Datum: pivot axis and the tool's mid-plane; x runs rearward along the handle, y outward, z up.

- Job: upper of two matching side plates that form one lever of parallel jaw pliers.
- Pivot shank, 6.88 mm, at (0, 0). Jaw pin, 5.94, at (−21.83, −5.44). Guide pin, 3.94, at (21.83, 5.44). All turn freely.
- Between the plates: two jaws with their faces at z = 5, needing 0.15 side play. One hangs on the jaw pin. The other's tail slides on the guide pin, and thins to 3.5 mm at its end to pass between the plates where they stand at z = 3.
- The crossing lever's plate lies above, its underside at z = 7.3 round the pivot. Ahead of and behind the pivot it drops to z = 5.15, level with this plate, whose outline must clear it there as the levers swing through 49°.
- A spacer at (94, 5.5) has its shoulder at z = 3 and a 2.4 mm end, to be set flush.
- A plastic handle is driven on from the rear. Its pocket runs from y = 0.06 to 14.5 at x = 58, 0.36 to 11.95 at x = 90, and ends at x = 131.5. Rib crests lie at z = 4.95. A window in its floor spans x = 47 to 57.
- Loads: 200 N from the hand at x = 85, 1,780 N at the jaw pin, 880 N at the guide pin.
- 5,000 a year.

The pins need the plate at z = 5.15, but the handle and spacer need it at z = 3. One 2 mm C45 strip does both with a single 2.15 mm joggle behind the guide pin, at 30° and with 3 mm inside radii. It is blanked, joggled, drilled and reamed, then hardened and blackened.

The holes are 7, 6 and 4 mm, which leaves 0.12 mm play at the pivot and 0.06 on the pins. The ear has a 6.2 mm radius, so 3.2 mm of metal surrounds the jaw pin.

The neck behind the pivot is about 12 mm deep. Hand and guide pin bend it with about 25,000 Nmm, which gives 520 MPa, well under hardened yield.

The tang tapers with the pocket and is 0.05 mm proud of it at each edge. A 0.6 mm barb, ramped toward the rear, drops into the window and catches the handle if the press fit slips. The spacer's hole is countersunk to 4 mm, so its set end stays flush.

The model, in OpenSCAD:

```openscad
// Inner cheek upper.

$fn = 96;
eps = 0.01;

PIN_RADIUS = 22.5;
PIN_ANGLE = 14;  // from the line through jaw pin, pivot and guide pin to the handle
JAW_PIN_D = 6;
GUIDE_PIN_D = 4;
PIVOT_D = 7;
SIDE_PLAY = 0.15;
JAW_T = 10;
SHEET = 2;
EAR_R = 6.2;
CHEEK_L = 150;
JOGGLE = SHEET + SIDE_PLAY;
JOGGLE_ANGLE = 30;
BEND_R = 3;
BEND_SKEW = 25;  // the bend lines stand square to this direction
TANG_AT = 33.5;  // middle of the joggle, along that direction

// outline corners: [x, y, radius]
CHEEK_IN = [[0, -10.3, 20], [3.2, -9.5, 1], [3.7, -6.8, 1], [9, -5.6, 1]];
CHEEK_OUT = [[28, 21.5, 3], [13.3, 15.9, 1], [10.5, 12, 5], [5.5, 10, 3], [2.2, 11.7, 1], [-5, 9.1, 15]];
INNER_NECK = [10.2, 0.1, 4];
INNER_WAIST = [-13.5, -0.6, 5];
TANG_END = 131;
TANG_IN = [[30, -0.25, 0], [TANG_END, 0.7, 1.5]];
TANG_BACK = [[TANG_END, 4.6, 1.5], [90, 12, 10], [46, 15.5, 10]];
BARB_L = 8;  // a safety catch, which clicks into the grip's window
BARB_H = 0.6;
BARB_ROOM = 0.15;
SPACER_AT = [94, 5.5];
SPACER_HOLE = 2.5;
SINK_D = 4;  // countersunk, so that the grip slides over the set heads
WINDOW_X = 47;

function polar(r, angle) = r * [cos(angle), sin(angle)];

JAW_HOLE = polar(-PIN_RADIUS, PIN_ANGLE);
GUIDE_HOLE = polar(PIN_RADIUS, PIN_ANGLE);
CHEEK_Z = JAW_T / 2 + SIDE_PLAY;  // a cheek's inner face, at the pins
TANG_Z = CHEEK_Z - JOGGLE;

function heading(a, b) = atan2(b.y - a.y, b.x - a.x);

// The arc that rounds corner b, between its neighbours a and c.
function corner_arc(a, b, c) =
    let (
        r = b.z,
        start = heading(a, b),
        turn = (heading(b, c) - start + 540) % 360 - 180,
        side = sign(turn),
        centre = [b.x, b.y] - polar(r * tan(abs(turn) / 2), start) + polar(side * r, start + 90),
        steps = ceil($fn * abs(turn) / 360)
    )
    [for (i = [0:steps]) centre + polar(r, start - side * 90 + turn * i / steps)];

function round_corners(corners) =
    let (n = len(corners))
    [
        for (i = [0:n - 1])
            let (b = corners[i])
            each b.z == 0
                ? [[b.x, b.y]]
                : corner_arc(corners[(i + n - 1) % n], b, corners[(i + 1) % n])
    ];

function tang_in(x) =
    let (a = TANG_IN[0], b = TANG_IN[1])
    a.y + (b.y - a.y) * (x - a.x) / (b.x - a.x);

// The outline that a lever's two cheeks share.
module cheek_outline() {
    x = WINDOW_X + BARB_ROOM;
    barb = [
        [x, tang_in(x), 0],
        [x, tang_in(x) - BARB_H, 0],
        [x + BARB_L / 2, tang_in(x) - BARB_H, 0],
        [x + BARB_L, tang_in(x + BARB_L), 0],
    ];
    corners = [
        [JAW_HOLE.x, JAW_HOLE.y - EAR_R, 0],
        each CHEEK_IN,
        INNER_NECK,
        TANG_IN[0],
        each barb,
        TANG_IN[1],
        each TANG_BACK,
        each CHEEK_OUT,
        INNER_WAIST,
        [JAW_HOLE.x, JAW_HOLE.y + EAR_R, 0],
    ];
    ear = [for (i = [1:$fn / 2 - 1]) JAW_HOLE + polar(EAR_R, 90 + 360 * i / $fn)];
    polygon(concat(round_corners(corners), ear));
}

// A whole sheet, as the joggle folds it.
module joggled() {
    run = JOGGLE / tan(JOGGLE_ANGLE);
    lean = SHEET * tan(JOGGLE_ANGLE / 2);  // from a bend's lower corner to its upper one
    x0 = TANG_AT - (run + lean) / 2;
    x1 = TANG_AT + (run - lean) / 2;

    rotate([90, 0, BEND_SKEW])
        linear_extrude(height = 2 * CHEEK_L, center = true)
            polygon(round_corners([
                [-CHEEK_L, CHEEK_Z, 0],
                [x0, CHEEK_Z, BEND_R],
                [x1, TANG_Z, BEND_R + SHEET],
                [CHEEK_L, TANG_Z, 0],
                [CHEEK_L, TANG_Z + SHEET, 0],
                [x1 + lean, TANG_Z + SHEET, BEND_R],
                [x0 + lean, CHEEK_Z + SHEET, BEND_R + SHEET],
                [-CHEEK_L, CHEEK_Z + SHEET, 0],
            ]));
}

module countersunk_hole() {
    translate([0, 0, -SHEET - eps])
        cylinder(h = SHEET + 2 * eps, d = SPACER_HOLE);
    translate([0, 0, -SINK_D / 2])
        cylinder(h = SINK_D / 2 + eps, r1 = 0, r2 = SINK_D / 2 + eps);
}

difference() {
    intersection() {
        joggled();
        linear_extrude(height = JAW_T) cheek_outline();
    }

    for (hole = [[[0, 0], PIVOT_D], [JAW_HOLE, JAW_PIN_D], [GUIDE_HOLE, GUIDE_PIN_D]])
        translate(hole[0]) cylinder(h = JAW_T, d = hole[1]);

    translate([SPACER_AT.x, SPACER_AT.y, TANG_Z + SHEET]) countersunk_hole();
}
```
